This insulating body holds the live parts of an 800 V rail-mounted terminal block. Sizes in mm: x from the middle along the wire, y from the front, z from the feet.

- Blocks stand face to face at 5.1 pitch; an end plate covers the last.
- Rail 35 wide, lips 1 or 1.5 thick with tops at z 6.9. Press on, lever off.
- Copper bar 30.8 x 1.6, underside z 26.45, centre y 2.35; 4.2 wide over the middle 10, then 2.3.
- Sliding clamps at x ±11.45, 4.1 wide, 7.3 long, sweeping z 18.6 to 33.5. They must not turn.
- M2.5 screws on the same axes, fitted last from above. Heads 3.75 x 2, undersides z 37.05; free to rise 1.27, then captive. Blade 3.5 wide, push 50 N.
- A wire enters each end: insulation 3.9, stripped 10.
- Jumpers 8 wide enter mid-top; markers clip on the shoulders at 3.1 pitch.
- V-0; 5 million a year.

At 5.1 mm there is no room for two side walls, so the body is one shell, open at the front. It is moulded in PA6 V0. The tool opens across the thickness, so pockets, feet and marker grooves come out with the pull; slides form the bores, channel and funnels.

The back wall is 0.9 mm, thinned to 0.6 mm behind the clamps. Ribs under and over the bar locate it, and two barbed fingers snap over its front edge.

Each foot hangs on two legs 0.6 to 0.7 mm thick, so that it can spring 1.2 mm past the rail's edge at about 5% strain. A fork stops it at 1.7 mm.

The bore's floor lies 0.1 mm under the screw head, to catch the driver's push. The bead above the head would lock the slide, so it is hot staked to 3.55 mm after the screw is in, 1.3 mm above the head. The funnels narrow to a round 4.3 mm bed for the insulation.

The model, in FreeCAD:

```python
"""Housing."""

import math

import FreeCAD as App
import Part
from FreeCAD import Vector

thick, height, lean = 5.1, 46.5, 0.6  # lean: mould draft in degrees
floor_y, track_y, web_y = 4.2, 4.5, 3.7  # inside of the back wall: in general, behind the metal, under the shoulders
foot_y, low_rib_y, hook_web_y = 1.1, 2.85, 4.4
axis_x, axis_y = 11.45, 2.35  # screw axes
tower_r, tower_z, channel_x, channel_z = 2.8, 34.5, 5, 39
bore_d, mouth_d = 3.85, 4  # at the floor and at the top, for a blade of 0.6 x 3.5
guide_d = 2.65  # the bore's floor guides the screw, and so takes the tightening torque off the barbs
seat_gap = 0.1  # under the head, which lands there before the screwdriver's push bends the bar for good
keeper_d, keeper_h = 3.55, 0.45  # a bead over the head keeps the screw captive and passes the blade
bed_d, bed_x, bed_z = 4.3, 18, 25.2  # takes the insulation up to the throat; walls so thin fill only along a round bed
recess, web_recess = 0.3, 0.6  # depths from the back
foot_core = 2.6  # depth
rib_w, ring_z, ring_d, ring_hole = 0.8, 14, 5.1, 3.6
socket_x, socket_z, socket_d = 23, 16, 2
gate_z, gate_d, dimple_d = 9.2, 1.2, 3.2
marker_at, marker_pitch, marker_count = (17.4, 44.6), 3.1, 4
finger_x, finger_w = 6.3, 1.3
barb, barb_play = 0.25, 0.25  # the barbs hold the bar until the screws are in; as deep as strips off the core
blend = 0.15  # at the pockets' floors
rail_x, rail_z = 17.5, 6.9
grip, reach = 0.2, 1  # of the step over the rail's edge, and of the nose beyond the step
wedge_drop, wedge_l, slot, mouth = 1.1, 0.3, 1.75, 1.8  # under the floor: the wedge's lower end, the nose's root and its tip
step_x, nose_x = rail_x - grip, rail_x - grip - reach
leg_z, fork_z = 12, 8.9
bar_z = 26.45
bar_t = 1.6
bar_end_w = 2.3
bar_middle = 10
bar_top, bar_play, top_play = bar_z + bar_t, 0.02, 0.15
shank_l = 9
head_h = 2
spare = 1.3  # from the head up to the bead
UPPER = [(channel_x, channel_z, 0.8), (channel_x, 44.5), (8.4, height), (16.5, height, 0.3), (16.5, 46), (16.1, 45.9),
         (25.2, 36.8), (25.3, 37.2, 0.15), (25.8, 37.1, 0.2), (25.8, 36.6), (19, 25.6, 15), (28, 14.7, 0.4),
         (27.6, 14), (27.2, 14), (27.2, 13.1)]
NOSE = [(18.2, -0.1, 1.3), (16.6, 2.7, 6), (nose_x, rail_z - mouth), (step_x, rail_z - slot, 0.3), (step_x, rail_z - wedge_drop),
        (step_x + wedge_l, rail_z - wedge_drop + wedge_l, 0.9), (17.7, fork_z), (17.6, leg_z, 0.6),
        (16, leg_z, 0.5), (16, rail_z, 0.4), (14.5, rail_z), (14.2, 7.2)]
INNER_LEG = [(18.25, leg_z, 0.7), (18.3, fork_z), (18.3, 6.2, 1.5), (18.05, 4.7, 0.5)]
TOWER_POCKET = [(12.5, 36), (18, 36, 0.3), (18, 39.6), (14.7, 42.9, 0.8), (14.7, 45.5, 0.3), (12.5, 45.5)]
SHOULDER_POCKET = [(18.9, 38.7, 0.25), (23.3, 34.3, 0.25), (22.5, 32.5), (18.9, 30, 0.25)]
CLAMP_ROOM = [(channel_x, 20.9), (channel_x, bar_z - bar_play), (6, bar_z - bar_play), (6, 20.9, 0.5), (7.7, 20.9), (13.6, 17.4),
              (15.9, 17.4, 0.2), (15.9, 21.4), (15.6, 21.6), (15.6, 28.1), (16.5, 28.1), (18, 29.3),
              (18, 35.2, 0.2), (13.8, 35.2, 0.2), (13.8, tower_z), (9.1, tower_z), (9.1, 35.2), (8.5, 35.2),
              (8.5, 37.3), (8, 37.3), (5.2, 34.5), (5.2, 29.7), (5.9, 29.4, 0.7), (5.9, bar_top + top_play, 0.7),
              (4.4, bar_top + top_play), (4.4, 34.9, 0.6), (7.7, 38.2), (8.5, 38.2), (8.5, 39.5, 0.5), (5.15, 39.1), (4.9, 40.5)]
YOKE_TRACK = [(7.7, 21.2), (13.7, 17.7), (15.4, 17.7), (15.4, 34.2), (7.7, 34.2)]
LOWER_ROOM = [(6.6, 19.9), (7.2, 19.3, 0.8), (8, 19.5), (13.4, 16.4), (15.2, 16.4, 0.5), (15.2, 8.2, 0.5),
              (7.6, 8.2), (7, 8.6, 0.8), (6.4, 8.2), (1, 8.2), (1, 8.5)]
FUNNEL_POCKET = [(16.7, 21.2, 0.5), (22.6, 18.3, 0.5), (21.4, 17.3, 0.6), (20.4, 17.7, 0.8), (19.7, 17.4), (16.7, 17.4, 0.5)]
SOCKET_POCKET = [(16.3, 16.4, 0.5), (19.6, 16.4), (20.1, 15.9), (20.9, 15.9, 0.3), (21.3, 14.5, 1.8), (23.2, 13.7, 1.8),
                 (24.7, 14.8, 0.7), (25.5, 14.2, 0.7), (25.4, 13.1, 0.7), (16.3, 13.1, 0.5)]
CHEEK_RECESS = [(5.7, 33, 0.2), (7, 33, 0.2), (7, 36.6, 1), (8.7, 36.8, 0.2), (8.7, 43.4, 0.2), (5.7, 43.4, 0.2)]
FOOT_CORE = [(17.5, 4.1, 0.3), (24, 2.9, 0.3), (24, 2, 0.3), (18.8, 1, 0.5)]
SET_BACK = [(15.5, -1), (15.5, 6.3), (16.8, 6.3), (16.8, fork_z), (15, fork_z), (15, 13.8), (17, 13.8), (17, 13.4), (24.1, 13.4)]
MARKER_GROOVE = [(1, 0.5), (0.6, -0.9), (1, -1.3), (1, -1.7), (0.7, -2)]  # along and into the shoulder
RIGHT = dict(
    outline=[(28, 13.1, 0.7), (28, 11.6, 0.7), (25.5, 11.6, 0.6), (24.85, 8), (24, 3.9, 0.5), (25.9, 3.5, 0.2),
             (26.3, 5.1, 0.4), (27.7, 5, 0.8), (27.7, 2, 1.5)],
    window=[*INNER_LEG, (23.3, 4.1, 0.6), (24.25, 8.1), (24.8, leg_z, 0.6),
            (23.1, leg_z, 0.5), (22.7, fork_z), (21.9, 5.2, 0.5), (20, 5.6, 0.5), (20, leg_z, 0.5)],
    fork=[(20.8, leg_z, 0.5), (20.8, 6.9), (21.5, 6.5), (21.8, fork_z), (22.2, leg_z, 0.5)],
    web=[(25.4, 4.9), (27, 4.9), (26.5, 3.2), (25, 3.2)],
    set_back=[(24.1, 12.4, 0.5), (26.5, 12.4), (26.5, 11.8), (27.2, 11.3), (29, 11.3), (29, -1)],
    fork_tip=[(19.3, fork_z), (19.3, 5.3), (22.4, 4.7), (23.5, fork_z)])
LEFT = dict(
    outline=[(32, 13.1, 0.7), (32, 11.6, 0.7), (30.9, 11.6), (30.2, 11), (28.05, 11, 0.6), (27.05, 7.3),
             (26.3, 3.8, 0.5), (28, 3.3, 0.2), (28.5, 4.6, 0.8), (30.4, 5.6, 0.7), (31.2, 5, 0.6), (31.2, 2.3, 2)],
    window=[*INNER_LEG, (25.5, 3.6, 0.6), (26.45, 7.4), (27.35, 11, 0.6),
            (25, 11, 0.5), (24.3, fork_z), (22.4, 5.1, 0.5), (20, 5.5, 0.5), (20, leg_z, 0.5)],
    fork=[(21, 11.5, 0.5), (21, 8.1), (21.3, 7.5, 0.4), (21.1, 7), (22.1, 6.7, 0.6), (23.2, fork_z), (24.1, 11.5, 0.5)],
    web=[(28.1, 5.2), (30.3, 5.2), (29.5, 3.1), (27.4, 3.1)],
    set_back=[(24.1, 12.3, 0.5), (30.5, 12.3), (30.6, 11.8), (31.2, 11.3), (33, 11.3), (33, -1)],
    fork_tip=[(19.3, fork_z), (19.3, 5.1), (22.9, 4.6), (25.1, fork_z)])
FUNNEL = [(15.5, 1.05, 3.65, 22.8, 26.4), (16.1, 1, 3.7, 22.65, 26.7), (18, 0.7, 4.4, 21.8, 28.1), (27, 0.6, 4.5, 17.3, 34.6)]  # x, y, y, z, z
CHEEK_ROOM = [(38.9, 4.6, 8.2, 0.8, 4.1), (43.5, 4.5, 8.25, 0.75, 4.15), (44.4, 4.45, 8.3, 0.7, 4.45), (47, 4.4, 8.35, 0.65, 4.5)]  # z, x, x, y, y
PEG = [(0.2, 7.5, 9, 13.5, 14.5), (1.1, 7.45, 9.05, 13.1, 14.55), (3.9, 7.4, 9.1, 13, 14.6), (floor_y, 7.1, 9.4, 12.7, 14.9)]  # y, x, x, z, z
TAB_GUIDE = [(4, 13.7, 14.2, 18.5, 21), (track_y, 13.5, 14.4, 18.1, 21.2)]  # y, x, x, z, z
DOME = [(0, 3), (2.5, 3), (3.4, 3.5, 2), (3.9, 4.3), (0, 4.3)]  # radius, y

X, Y, Z = Vector(1, 0, 0), Vector(0, 1, 0), Vector(0, 0, 1)
XY = App.Placement()
XZ = App.Placement(Vector(0, 0, 0), App.Rotation(X, 90))  # normal -y
YZ = App.Placement(Vector(0, 0, 0), App.Rotation(Vector(1, 1, 1), 120))  # normal +x


def flipped(corners):
    return [(-x, *rest) for x, *rest in reversed(corners)]


def both(corners):
    return corners + flipped(corners)


def pair(part):
    # mirror() applies a shape's own placement twice; a compound around it has none
    return [part, Part.makeCompound([part]).mirror(Vector(0, 0, 0), X)]


def rounded(corners, grow=0, z=0):
    """Start, end, centre, radius and turn of each corner's arc, with the outline moved out by grow."""
    points = [Vector(c[0], c[1], z) for c in corners]
    before, after = points[-1:] + points[:-1], points[1:] + points[:1]
    way = 1 if sum(p.x * q.y - q.x * p.y for p, q in zip(points, after)) > 0 else -1
    arcs = []
    for corner, last, point, following in zip(corners, before, points, after):
        u, v = (point - last).normalize(), (following - point).normalize()
        turn = math.atan2(u.x * v.y - u.y * v.x, u.dot(v))
        side = math.copysign(1, turn)
        tip = point + Vector(u.y + v.y, -u.x - v.x, 0) * (way * grow / (1 + u.dot(v)))
        radius = corner[2] + grow * side * way if len(corner) > 2 else 0
        run = radius * math.tan(abs(turn) / 2)
        start, end = tip - u * run, tip + v * run
        arcs.append((start, end, start + Vector(-u.y, u.x, 0) * (radius * side), radius, turn))
    return arcs


def shape(corners, grow=0, z=0):
    """A closed outline with rounded corners."""
    arcs = rounded(corners, grow, z)
    edges = []
    for (start, end, centre, radius, turn), following in zip(arcs, arcs[1:] + arcs[:1]):
        if radius:
            middle = centre + (start + end - centre * 2).normalize() * radius
            edges.append(Part.Arc(start, middle, end).toShape())
        edges.append(Part.LineSegment(end, following[0]).toShape())
    return Part.Face(Part.Wire(edges))


def drafted(corners, y0, y1, angle=lean):
    """An outline at depth y0, drawn out to y1; it narrows on the way, or widens if the angle is negative."""
    grow = -abs(y1 - y0) * math.tan(math.radians(angle))
    near, far = rounded(corners, 0, -y0), rounded(corners, grow, -y1)
    faces = [shape(corners, 0, -y0), shape(corners, grow, -y1)]
    for i in range(len(corners)):
        start, end, centre, radius, turn = near[i - 1]
        far_start, far_end = far[i - 1][:2]
        if radius:
            side = Part.LineSegment(start, far_start).toShape()
            faces.append(side.revolve(centre, Z if turn > 0 else -Z, math.degrees(abs(turn))))
        faces.append(Part.Face(Part.makePolygon([end, near[i][0], far[i][0], far_end, end])))
    return Part.Solid(Part.Shell(faces)).transformed(XZ.toMatrix())


def drafted_disc(radius, y0, y1, angle=lean):
    """A round outline about the ring's centre, drafted in the same way."""
    end_radius = radius - (y1 - y0) * math.tan(math.radians(angle))
    return Part.makeCone(radius, end_radius, y1 - y0, Vector(0, y0, ring_z), Y)


def pocket(corners, depth):
    """A drafted room in the open face, blended into its floor."""
    room = drafted(corners, 0, depth)
    return room.makeFillet(blend, [e for e in room.Edges if e.CenterOfMass.y > depth - 0.01])


def straight(plane, corners, start, end):
    """An outline on a plane, drawn out along its normal without draft."""
    return shape(corners, 0, start).extrude(Vector(0, 0, end - start)).transformed(plane.toMatrix())


def lofted(plane, rows):
    """A body with flat sides through rectangles (offset, u0, u1, v0, v1)."""
    wires = [Part.makePolygon([Vector(u0, v0, at), Vector(u1, v0, at), Vector(u1, v1, at), Vector(u0, v1, at), Vector(u0, v0, at)])
             for at, u0, u1, v0, v1 in rows]
    return Part.makeLoft(wires, True, True).transformed(plane.toMatrix())


def turned(profile, axis):
    """A body of revolution: (radius, z) about Z, (radius, y) about Y, or (x, radius) about X."""
    plane = XZ if axis is Z else XY
    return shape(profile).transformed(plane.toMatrix()).revolve(Vector(0, 0, 0), axis, 360)


def funnel(end):
    """The wire's way in, out to x = end: a flared room with a round bed in its sides."""
    mouth_x, *mouth = FUNNEL[-1]
    throat_x, bed = FUNNEL[1][0], bed_d / 2
    profile = [(throat_x, 0), (throat_x, bed / 2), (bed_x, bed), (mouth_x, bed + 0.08), (end, bed + 0.08), (end, 0)]
    # The seam is turned out of the bed's sides
    round_bed = turned(profile, X).rotated(Vector(0, 0, 0), X, 90).translated(Vector(0, thick / 2, bed_z))
    return lofted(YZ, FUNNEL + [(end, *mouth)]).fuse(round_bed).removeSplitter()


def screw_bore(staked):
    """The guide and the tapered bore over it."""
    seat_z, keeper_z = bar_top + shank_l - seat_gap, bar_top + shank_l + head_h + spare
    guide, bore, mouth, keeper = guide_d / 2, bore_d / 2, mouth_d / 2, keeper_d / 2
    # A moulded bead would lock the side core: a hot punch stakes the taper down into one after the screw is in
    wall = bore + (mouth - bore) * (keeper_z - seat_z) / (height - seat_z)
    bead = [(wall, keeper_z), (keeper, keeper_z), (keeper, keeper_z + keeper_h), (mouth, keeper_z + keeper_h + mouth - keeper)]
    profile = [(0, tower_z - 0.1), (guide, tower_z - 0.1), (guide, seat_z - 0.3), (guide + 0.3, seat_z), (bore, seat_z),
               *(bead if staked else [(mouth, height)]), (mouth, height + 0.5), (0, height + 0.5)]
    return turned(profile, Z).translated(Vector(axis_x, axis_y, 0))


staked = True

housing = drafted(UPPER + RIGHT["outline"] + NOSE + flipped(UPPER + LEFT["outline"] + NOSE), 0, thick, -lean)

# Spring feet: two legs each, and a fork between them that stops the foot
for side, foot in enumerate((RIGHT, LEFT)):
    set_back = drafted(SET_BACK + foot["set_back"], 0, foot_y).cut(drafted(foot["fork_tip"], 0, foot_y, -lean))
    for room in (drafted(foot["window"], 0, thick), drafted(foot["fork"], 0, thick), set_back):
        housing = housing.cut(pair(room)[side])
    housing = housing.fuse(pair(drafted(foot["web"], hook_web_y, thick, -lean))[side])

# Pockets in the open face
housing = housing.cut(drafted(both(CLAMP_ROOM), 0, floor_y))
housing = housing.cut(pocket(both(LOWER_ROOM), floor_y))
tower_x, tower_y = axis_x + tower_r, axis_y - tower_r
tower = straight(XY, [(0, tower_y), (tower_x - 0.05, tower_y, tower_r), (tower_x + 0.05, thick), (0, thick)], tower_z, height)
for room in (pocket(TOWER_POCKET, floor_y).cut(tower), pocket(SHOULDER_POCKET, web_y), pocket(FUNNEL_POCKET, floor_y),
             pocket(SOCKET_POCKET, floor_y), drafted(YOKE_TRACK, floor_y, track_y, 20)):
    housing = housing.cut(pair(room))

# Seat for the bar's middle, set-back cross rib, and the channel's thinned wall
seat_x = bar_middle / 2 + 0.2
housing = housing.cut(drafted(both([(seat_x, bar_z - bar_play), (seat_x, bar_top + top_play)]), 0, track_y))
housing = housing.cut(drafted(both([(channel_x, 19.5), (channel_x, 21.5)]), 0, foot_y))
housing = housing.cut(straight(YZ, [(floor_y, 32), (track_y, channel_z + 0.5), (floor_y, channel_z + 0.5)], -4.3, 4.3))

# Marker grooves on the shoulders
slant = math.sqrt(0.5)
for i in range(marker_count):
    groove = [(marker_at[0] + (i * marker_pitch + along + up) * slant, marker_at[1] + (up - along - i * marker_pitch) * slant)
              for along, up in both(MARKER_GROOVE)]
    housing = housing.cut(pair(drafted(groove, 0, thick)))

# Wire funnels, screwdriver bores and the room between the cheeks
for room in (funnel(28), screw_bore(staked), lofted(XY, CHEEK_ROOM)):
    housing = housing.cut(pair(room))

# Lead-ins for the bar and the yokes, and the partitions' set-back tops
for wedge in (straight(YZ, [(0, 25.9), (0.8, bar_z), (0, bar_z)], 4.8, 6.2),
              straight(XY, [(15.9, 0), (15.5, 1), (15.5, 0)], 21.3, 28.3),
              straight(YZ, [(0, 34.7), (foot_y, 35.6), (foot_y, 38.4), (0, 38.4)], 4.2, 8.45)):
    housing = housing.cut(pair(wedge))

# Barbed fingers that snap over the bar
catch_y = axis_y - bar_end_w / 2 - barb_play
finger = [(track_y, bar_top), (catch_y, bar_top), (catch_y - barb / 2, bar_top - barb), (0.7, bar_top - barb),
          (0.3, 28.3), (0.3, 28.9), (1.6, 29.1), (track_y, 29.5)]
sides = [(finger_x, bar_z), (finger_x + finger_w, bar_z), (finger_x + finger_w, tower_z), (finger_x, tower_z)]
housing = housing.fuse(pair(straight(YZ, finger, 0, axis_x).common(drafted(sides, 0, thick, -lean))))

# Ribs, ring, gate dome, pegs and tab guides on the back wall
rib = [(channel_x, 8), (channel_x + rib_w, 8), (channel_x + rib_w, 20), (channel_x, 20)]
housing = housing.fuse(pair(drafted(rib, low_rib_y, track_y, -lean)))
housing = housing.fuse(drafted(both([(rib_w / 2, 8), (rib_w / 2, ring_z)]), low_rib_y, track_y, -lean))
housing = housing.fuse(drafted_disc(ring_d / 2, low_rib_y, track_y, -lean))
# The seam is turned down into the part that is cut off
dome = turned(DOME, Y).rotated(Vector(0, 0, 0), Y, 90).translated(Vector(0, 0, gate_z))
housing = housing.fuse(dome.common(Part.makeBox(10, 5, 10, Vector(-5, 1, 8))))
for stud in (PEG, TAB_GUIDE):
    housing = housing.fuse(pair(lofted(XZ, [(-y, *sizes) for y, *sizes in stud])))

# Through holes
housing = housing.cut(drafted_disc(ring_hole / 2, low_rib_y, thick))
socket = turned([(0, 0), (socket_d / 2 + 0.2, 0), (socket_d / 2, 0.4), (socket_d / 2 - 0.05, thick), (0, thick)], Y)
housing = housing.cut(pair(socket.translated(Vector(socket_x, 0, socket_z))))

# Recesses in the back, and the dimple round the gate
for outline, depth in ((CHEEK_RECESS, recess), (SHOULDER_POCKET, web_recess), (FOOT_CORE, foot_core)):
    housing = housing.cut(pair(drafted(outline, thick, thick - depth)))
dimple = [(gate_d / 2, thick), (gate_d / 2, thick - recess), (dimple_d / 2 - recess, thick - recess), (dimple_d / 2, thick)]
housing = housing.cut(turned(dimple, Y).translated(Vector(0, 0, gate_z)))

result = housing.removeSplitter()
Part.show(result)
```
